In an underwater winch, a driven rubber-tyred wheel pulls a 27 mm tether along by friction. Your roller backs the tether on the other side and turns freely with it.

The axle is fixed: 20 mm stainless bar, 60 mm long between two aluminium plates. The tether's middle passes 53.5 mm from the axle's middle and may wander across the width.

The wheel has to pass on 160 N. At a friction of 0.3 it therefore presses with about 530 N. The tether runs at up to 0.6 m/s, both ways. There is sea water and some sand, and nobody will grease it. The tether's soft jacket must not be cut. Two a year.

Acetal runs on stainless steel with water as its only lubricant, does not corrode and is kind to the tether's jacket. The roller can then be its own bearing, with no bushes or seals. It is turned from bar and bored from both ends.

The tether's place gives the diameter: 2 × (53.5 − 13.5) = 80 mm. The face is flat over nearly all the width, so a wandering tether always has support.

The bore is 20.3 mm. That 0.3 mm of play lets water and fine sand through. Pressure on it is only 530 / (20 × 57) = 0.5 MPa, and at 0.6 m/s of tether it slides at 0.15 m/s.

The length of 59 mm leaves 0.5 mm to each plate. Chamfers of 2 mm at the rim keep sharp edges off the tether.

The model, in FreeCAD:

```python
"""Pinch roller."""

import FreeCAD as App
import Part
from FreeCAD import Vector

WIND_W = 60
PINCH_D = 80
PINCH_AXLE = {"type": "round", "d": 20}

bore_r = PINCH_AXLE["d"] / 2 + 0.15
outer_r = PINCH_D / 2
bottom = 0.5
top = WIND_W - 0.5
bore_chamfer = 1
outer_chamfer = 2

PINCH_ROLLER = [
    (bore_r + bore_chamfer, bottom),
    (outer_r - outer_chamfer, bottom),
    (outer_r, bottom + outer_chamfer),
    (outer_r, top - outer_chamfer),
    (outer_r - outer_chamfer, top),
    (bore_r + bore_chamfer, top),
    (bore_r, top - bore_chamfer),
    (bore_r, bottom + bore_chamfer),
]

points = [Vector(r, 0, z) for r, z in PINCH_ROLLER]
profile = Part.Face(Part.makePolygon(points + points[:1]))

result = profile.revolve(Vector(0, 0, 0), Vector(0, 0, 1), 360)
Part.show(result)
```
